Lower half of a tracked toy's body; it carries drives, battery and electronics. Origin: seam, middle plane, 55.2 mm ahead of the drive axis. x runs aft, y left, z down; mm.

- Upper half: seam half-width 46.3 amidships; six Ø5.6 posts end at z 1, at x/y -98/±17, -41/±34, 70/±17.
- Two gearboxes: x -32 to 78, |y| 29.8 to 41.1 (from 36.3 ahead of x 10), with Ø24.4 trunnions on the drive axis. They lie 3.1° nose up about that axis and are 26.6 high at the gears, 16 at the front end, 8.4 at the tail. A knock puts 7.9 N m on either, about the vertical.
- Motors, Ø23.8, at x 27: need air.
- Pack 29 x 53 x 15 plus 3.5 of padding, behind a flush door with two 8 wide tongues at y ±16 on its front edge and a captive M2.5 screw at 13/0; its socket, 7.2 x 12.2, at -11/-27.5.
- Board 58 x 42, centre -63/-1.75, underside at z 9; screw holes at -41/15.45 and -68/-18.75.
- Switch 12.8 x 6.8 at -59/-29; Ø3 lamp at -59/28.
- Floor at z 36 to 38; keep 12 clear.
- 50,000 a year; grit, drops.

The shell is a tray full of seats, so I mould it in ABS with 1.5 mm walls, parted at the seam.

The knock decides the inside. Notched ribs hold each gearbox at four stations, the outermost 98 mm apart. There 7.9 N m becomes 80 N, which the ribs take in their own plane together with those of the upper half.

The battery bay is a box, 35 x 68 mm, open downward so that the mould half forms it. Its roof stands 1.5 mm above the seam. That gives 18.5 mm of depth: 15 for the pack and 3.5 for padding. The socket sits in a hole in this roof.

The belly lies at z 18.5 and leaves 18 mm of air. Twenty slots, 1.6 x 10 mm, open 320 mm² under the motors and are narrow enough to hold back gravel. The switch sits in a pocket behind a finger dish, so the floor can't move it. Screw tubes with sockets centre the six posts.

CAD program (CadQuery, mm):

```python
"""Lower shell."""

import math
import cadquery as cq

WHEELBASE = 204
FRONT_R, REAR_R = 44, 33            # over the cleats
TILT = math.degrees(math.asin((FRONT_R - REAR_R) / WHEELBASE))
SIDES = -1, 1
WALL = 1.5
DRAFT, BOSS_DRAFT = 1, 0.6
POST_R, PILOT_R = 2.8, 1.08         # boss for a 2.6 tapping screw
TUBE_R, TUBE_SOCKET = 4.15, 1.2     # screw tube, and the socket that centres it on its post
HEAD_ROOM_R, SHANK_ROOM_R = 2.7, 1.42
RUNNING = 0.2
PLAY = 0.15
BOX_MODULE = 0.6
PINION_TEETH = 10
WHEEL_TEETH = 36
POD_MODULE, CLUTCH_TEETH, IDLER_TEETH, SPROCKET_TEETH = 0.8, 25, 32, 27
BOX_STEP = BOX_MODULE * (PINION_TEETH + WHEEL_TEETH) / 2 + 0.1
IDLER_U = WHEELBASE - POD_MODULE * (SPROCKET_TEETH + IDLER_TEETH) / 2 - 0.1
DRIVE_U = IDLER_U - POD_MODULE * (CLUTCH_TEETH + IDLER_TEETH) / 2 - 0.1
LAY_X = -BOX_STEP
MOTOR_Y = 29.8
CASE_RIM = 39.6
LID_TOP = CASE_RIM + WALL
CASE_R, TRUNNION_R = 13.3, 12.2
CASE_OUTLINE = [(-79, 8), (LAY_X, CASE_R), (0, CASE_R), (19, 4.2)]   # circles: end of the stay, both large gears, tail
CASE_NOSE, STAY_FOOT = -45, 36.3    # ahead of its nose the lid runs on as a channel, the stay, past the battery bay
BULKHEADS = [(20.5, 20, MOTOR_Y), (CASE_NOSE + 1.2, 16, MOTOR_Y), (-74, 31.5, STAY_FOOT), (-78, 31.5, STAY_FOOT)]
BASE_ROWS = [(-34, 46.3, 9, 42, 16.5), (60, 46.3, 9, 42, 16.5), (79, 45, 7.5, 41, 13), (85, 42, 4, 39, 7.5)]
BELLY_ROWS = [(-116, 30.5, 1.5, 27.5, 2.8), (-110, 33.7, 2.4, 28, 4.8), (-79, 41, 10, 34, 16.5), (-70, 42.5, 11, 37, 18.5), (-50, 43, 11, 38, 18.5), (-44, 45.7, 11, 40.5, 18.5),
              (-34, 46.3, 11, 41.5, 18.5), (22, 46.3, 11, 41.5, 18.5), *BASE_ROWS[1:]]
CHIN_ROWS = [(-120, 7, 1.4, 5.5, 2.6), (-112, 9, 3.5, 7, 5.6), (-96, 9.5, 8.5, 7.5, 11.2)]
BLEND = 0.3                         # share of a facet that the rounding of its edge takes
BELLY = BELLY_ROWS[3][4]
BODY_SCREWS = [(x, s * y) for x, y in ((-98, 17), (-41, 34), (70, 17)) for s in SIDES]
BODY_JOIN = 1
BAY_X, BAY_Y, BAY_ROOF, BAY_WALL = (-28.5, 6.5), 34, 1.5, 1.6   # wide enough for a finger on each side of the plug
DOOR_END = 18.5
DOOR_Y = 36
DOOR_SCREW = (13, 0)
DOOR_SEAT = 14.6
CLIP = (4.5, 1.9, 0.5)
INSERT_TOP = DOOR_SEAT - 0.8
TONGUES_Y, TONGUE_W = (-16, 16), 8
PACK, PACK_Y = (29, 53, 15), -7     # two 14500 cells side by side
PACK_RIBS_Y = -26, -9
BAY_MID = sum(BAY_X) / 2
SOCKET_AT = (BAY_MID, 27.5)
SOCKET = (7.2, 12.2)
SWITCH_AT = (-59, 29)
SWITCH = (12.8, 6.8, 6.4)
SWITCH_TRAVEL = 2.2
KNOB = (3, 4)
SWITCH_SEAT = BELLY - KNOB[1] - 0.2   # the knob stays within the belly
SWITCH_BACK = SWITCH_SEAT - SWITCH[2]
SWITCH_SCREWS = [(SWITCH_AT[0] + s * 9.6, SWITCH_AT[1]) for s in SIDES]
MOTOR_VENTS, MOTOR_VENT = [(23 + 3.4 * k, s * y) for k in range(5) for y in (8, 21) for s in SIDES], (1.6, 10)
BELLY_LAMP, LAMP_SEAT = (-59, -28), BELLY - 4.4
BOARD_ORIGIN, BOARD_DEPTH = (-65, 1.75), 9
BOARD_SCREWS, BOARD_RESTS = [(24, -17.2), (-3, 17)], [(27.5, 11.5), (-16, -17)]


def sin(angle):
    return math.sin(math.radians(angle))


def cos(angle):
    return math.cos(math.radians(angle))


def tan(angle):
    return math.tan(math.radians(angle))


def polar(radius, angle, at=(0, 0)):
    return at[0] + radius * cos(angle), at[1] + radius * sin(angle)


def around(at, length, width):
    return box(at[0] - length / 2, at[0] + length / 2, at[1] - width / 2, at[1] + width / 2)


def box(x0, x1, y0, y1):
    return [(x0, y0), (x1, y0), (x1, y1), (x0, y1)]


def inset(points, distance):
    """The outline with each side moved inward."""
    corners = [cq.Vector(*p) for p in points]
    sides = list(zip(corners, corners[1:] + corners[:1]))
    hand = math.copysign(1, sum(a.cross(b).z for a, b in sides))
    normals = [cq.Vector(0, 0, hand).cross(b - a).normalized() for a, b in sides]
    moved = [p + (m + n) * (distance / (1 + m.dot(n))) for p, m, n in zip(corners, normals[-1:] + normals, normals)]
    return [(p.x, p.y) for p in moved]


def together(parts):
    """Several bodies on one workplane."""
    return cq.Workplane().newObject([body for part in parts for body in part.vals()])


def pad(points, z0, z1, slope=DRAFT):
    """A drafted pad or pocket that has the outline at z0 and narrows toward z1."""
    return (
        cq.Workplane(origin=(0, 0, z0))
        .polyline(points).close()
        .workplane(offset=z1 - z0)
        .polyline(inset(points, abs(z1 - z0) * tan(slope))).close()
        .loft(ruled=True)
    )


def prism(points, plane, start, end):
    return cq.Workplane(plane).workplane(offset=start).polyline(points).close().extrude(end - start)


def turned(profile, at=(0, 0)):
    """A body of revolution from (radius, z) corners."""
    return cq.Workplane("XZ").polyline(profile).close().revolve(360, (0, 0, 0), (0, 1, 0)).translate((at[0], at[1], 0))


def cone(at, radius, z0, z1, slope=DRAFT):
    """A drafted round boss or recess that has the radius at z0 and narrows toward z1."""
    return turned([(0, z0), (radius, z0), (radius - abs(z1 - z0) * tan(slope), z1), (0, z1)], at)


def seat(at, diameter, mouth, floor, lead=0.3, slope=0, flare=0.3):
    """A hole for a pin, bush or screw, with a lead-in at its mouth."""
    r, start = diameter / 2, mouth + math.copysign(lead, floor - mouth)
    return turned([(0, mouth), (r + flare, mouth), (r, start), (r - abs(floor - start) * tan(slope), floor), (0, floor)], at)


def post_radius(length):
    return POST_R + abs(length) * tan(BOSS_DRAFT)


def post(at, root, tip):
    return cone(at, post_radius(tip - root), root, tip, BOSS_DRAFT)


def pilot(at, tip, floor):
    return seat(at, 2 * PILOT_R, tip, floor, slope=BOSS_DRAFT)


def tube_radius(z, end):
    return TUBE_R + (z - end + TUBE_SOCKET) * tan(BOSS_DRAFT)


def tube(at, root, end):
    return cone(at, tube_radius(root, end), root, end - TUBE_SOCKET, BOSS_DRAFT)


def tube_bore(at, face, end):
    """Socket, screw hole and head recess of a screw tube that rests on a post at z = end."""
    rim, floor = end - TUBE_SOCKET, end + WALL
    return turned([(0, rim), (POST_R + 0.25, rim), (POST_R + 0.05, end), (SHANK_ROOM_R, end), (SHANK_ROOM_R, floor), (HEAD_ROOM_R, floor),
                   (HEAD_ROOM_R + (face - floor) * tan(BOSS_DRAFT), face), (0, face)], at)


def chain(circles, plane):
    """The outline round circles (x, radius) on the x axis, from the front to the rear."""
    angles = [math.degrees(math.acos((r0 - r1) / (x1 - x0))) for (x0, r0), (x1, r1) in zip(circles, circles[1:])]
    on = lambda k, angle: polar(circles[k][1], angle, (circles[k][0], 0))
    bends = list(enumerate(zip(angles, angles[1:]), 1))
    outline = cq.Workplane(plane).moveTo(*on(0, angles[0])).threePointArc(on(0, 180), on(0, -angles[0]))
    for k, (a, b) in bends:
        outline = outline.lineTo(*on(k, -a)).threePointArc(on(k, -(a + b) / 2), on(k, -b))
    outline = outline.lineTo(*on(-1, -angles[-1])).threePointArc(on(-1, 0), on(-1, angles[-1]))
    for k, (a, b) in reversed(bends):
        outline = outline.lineTo(*on(k, b)).threePointArc(on(k, (a + b) / 2), on(k, a))
    return outline.close()


def blended(corners):
    """A closed section whose corners are rounded, all but the first and the last."""
    corners = [cq.Vector(*p) for p in corners]
    edges, last = [], corners[0]
    for before, corner, after in zip(corners, corners[1:], corners[2:]):
        reach = BLEND * min((corner - before).Length, (after - corner).Length)
        start, end = (corner + (p - corner).normalized() * reach for p in (before, after))
        edges += [cq.Edge.makeLine(last, start), cq.Edge.makeBezier([start, corner, end])]
        last = end
    return cq.Wire.assembleEdges(edges + [cq.Edge.makeLine(last, corners[-1]), cq.Edge.makeLine(corners[-1], corners[0])])


def hull(rows, wall=0.0):
    """An armoured body with blended edges through rows; with a wall, the room inside it."""
    sections = []
    for k, (x, width, side, top, height) in enumerate(rows):
        steps = [(a, b) for a, b in zip(rows, rows[1:]) if rows[k] in (a, b)]
        across, up = (wall * max(math.hypot(1, (b[i] - a[i]) / (b[0] - a[0])) for a, b in steps) for i in (1, 4))
        end, foot = (k == 0) - (k == len(rows) - 1), -6 if wall else 0
        side = min(side - up / 2, height - up - 0.8)
        half = [(width - across - foot * tan(2), foot), (width - across - side * tan(2), side), (min(top - across * 0.6, width - across - 1.5), height - up)]
        corners = [(x + end * (wall + z * tan(2)), y, z) for y, z in half + [(-y, z) for y, z in reversed(half)]]
        sections.append(blended(corners))
    return cq.Workplane(obj=cq.Solid.makeLoft(sections, True))


DRIVE_X = -WHEELBASE / 2 + DRIVE_U * cos(TILT)


def trunnion_seats():
    """The half-round openings in which the shells clamp the trunnions."""
    return [cq.Workplane("XZ", origin=(DRIVE_X, s * (LID_TOP + 5), 0)).circle(TRUNNION_R + 0.03).extrude(4.5, both=True) for s in SIDES]


def cradles(limit):
    """The bulkheads in whose notches the gearboxes lie, with a lead-in at each notch's mouth."""
    plane = cq.Plane(origin=(DRIVE_X, -50, 0), xDir=(cos(TILT), 0, sin(TILT)), normal=(0, 1, 0))
    outline, ribs = chain([(x, r + PLAY) for x, r in CASE_OUTLINE], plane).extrude(100), []
    for along, end, face in BULKHEADS:
        x = DRIVE_X + along * cos(TILT)
        tip = max(0.1, along * sin(TILT) + 0.3)
        flank = [(1.1, tip - 0.1), (0.2, tip + 1), (0.05, tip + 14)]
        notch = [(face - gap, z) for gap, z in flank] + [(LID_TOP + gap, z) for gap, z in reversed(flank)]
        for s in SIDES:
            room = prism([(s * y, z) for y, z in notch], "YZ", x - 2, x + 2).intersect(outline)
            ribs.append(pad(box(x - 0.6, x + 0.6, s * end, s * 48), tip, 27, -BOSS_DRAFT).cut(room).intersect(limit))
    return ribs


FLOOR = BELLY - WALL


def under(at, origin=(0, 0)):
    """A place in plan, as the lower shell has it: that shell is drawn belly up."""
    return origin[0] + at[0], -origin[1] - at[1]


def floor_at(x):
    """The inside of the belly, which rises toward the tail."""
    (x0, *_, z0), (x1, *_, z1) = BELLY_ROWS[7:9]
    return FLOOR + max(x - x0, 0) * (z1 - z0) / (x1 - x0)


def tongue_slots():
    return [pad(box(BAY_X[0] - 2.2, BAY_X[0] + 1, y - TONGUE_W / 2 - 0.3, y + TONGUE_W / 2 + 0.3), FLOOR, -BAY_ROOF - BAY_WALL, -DRAFT) for y in TONGUES_Y]


skin, room, limit = (hull(BELLY_ROWS, wall).union(hull(CHIN_ROWS, wall)) for wall in (0, WALL, WALL / 2))
bay, switch, lamp = box(*BAY_X, -BAY_Y, BAY_Y), under(SWITCH_AT), under(BELLY_LAMP)
stop, beside = -PACK_Y - PACK[1] / 2 - 0.3, PACK[0] / 2 + 0.2
boards = [under(at, BOARD_ORIGIN) for at in BOARD_SCREWS + BOARD_RESTS]

shell = skin.cut(room).union(together(cradles(limit)))

# battery bay, with the rebate and the screw boss of its door
shell = shell.union(together([
    pad(inset(bay, -BAY_WALL), FLOOR + 0.1, -BAY_ROOF - BAY_WALL),
    pad(box(BAY_X[0] + 1.5, DOOR_END + 2, -DOOR_Y - 2, DOOR_Y + 2), FLOOR + 0.1, FLOOR - 1.6),
    cone(DOOR_SCREW, 6.1, FLOOR, DOOR_SEAT - 1.6),
    cone(DOOR_SCREW, 3.6, DOOR_SEAT, INSERT_TOP - 6.7),
]))
shell = shell.cut(together([
    pad(bay, FLOOR, -BAY_ROOF),
    pad(box(BAY_X[0], DOOR_END + 0.2, -DOOR_Y - 0.2, DOOR_Y + 0.2), FLOOR, BELLY, -2),
    cone(DOOR_SCREW, 4.6, FLOOR, DOOR_SEAT, 3),
    cone(DOOR_SCREW, CLIP[0] / 2 + 0.25, DOOR_SEAT, INSERT_TOP, 3),
    cone(DOOR_SCREW, 1.75, DOOR_SEAT, INSERT_TOP - 5.2, 0),
    prism(around(under(SOCKET_AT), SOCKET[0] + RUNNING, SOCKET[1] + RUNNING), "XY", -BAY_ROOF - BAY_WALL, 0),
    *tongue_slots(),
]))
shell = shell.union(together([
    pad(around((BAY_MID, stop - 0.7), 20, 1.4), -BAY_ROOF - 0.1, 2),
    *[pad(around((BAY_MID + s * (beside + 1.7), -y), 3.4, 1.6), -BAY_ROOF - 0.1, 9, BOSS_DRAFT) for y in PACK_RIBS_Y for s in SIDES],
]))

# screw tubes, posts, the lamp's boss and vents
shell = shell.union(together([
    *[tube(at, BELLY, BODY_JOIN).intersect(limit) for at in BODY_SCREWS],
    *[post(at, BELLY, BOARD_DEPTH).intersect(limit) for at in boards],
    cone(lamp, 3, FLOOR + 0.1, LAMP_SEAT),
]))
shell = shell.cut(together([
    *[tube_bore(at, BELLY + 0.1, BODY_JOIN) for at in BODY_SCREWS],
    *[pilot(at, BOARD_DEPTH, depth) for at, depth in zip(boards, (16.5, 16.5, 16.5, 13))],
    *trunnion_seats(),
    cone(lamp, 1.54, LAMP_SEAT, BELLY, 0),
    *[pad(around(at, *MOTOR_VENT), floor_at(at[0]) - 0.3, BELLY + 0.1, -2) for at in MOTOR_VENTS],
]))

# the switch's pocket, posts and finger dish
shell = shell.union(together([
    pad(around(switch, SWITCH[0] + 3.2, SWITCH[1] + 3.2), FLOOR + 0.1, SWITCH_SEAT - 2),
    *[post(under(at), BELLY, SWITCH_BACK).intersect(limit) for at in SWITCH_SCREWS],
]))
shell = shell.cut(together([
    pad(around(switch, SWITCH[0] + RUNNING, SWITCH[1] + RUNNING), SWITCH_SEAT, SWITCH_SEAT - 2, -DRAFT),
    pad(around(switch, 13, 8.2), BELLY, SWITCH_SEAT + WALL, 20),
    pad(around(switch, KNOB[0] + SWITCH_TRAVEL + 1, KNOB[0] + 0.8), SWITCH_SEAT, BELLY, -2),
    *[pilot(under(at), SWITCH_BACK, FLOOR - 1) for at in SWITCH_SCREWS],
]))

result = shell
```
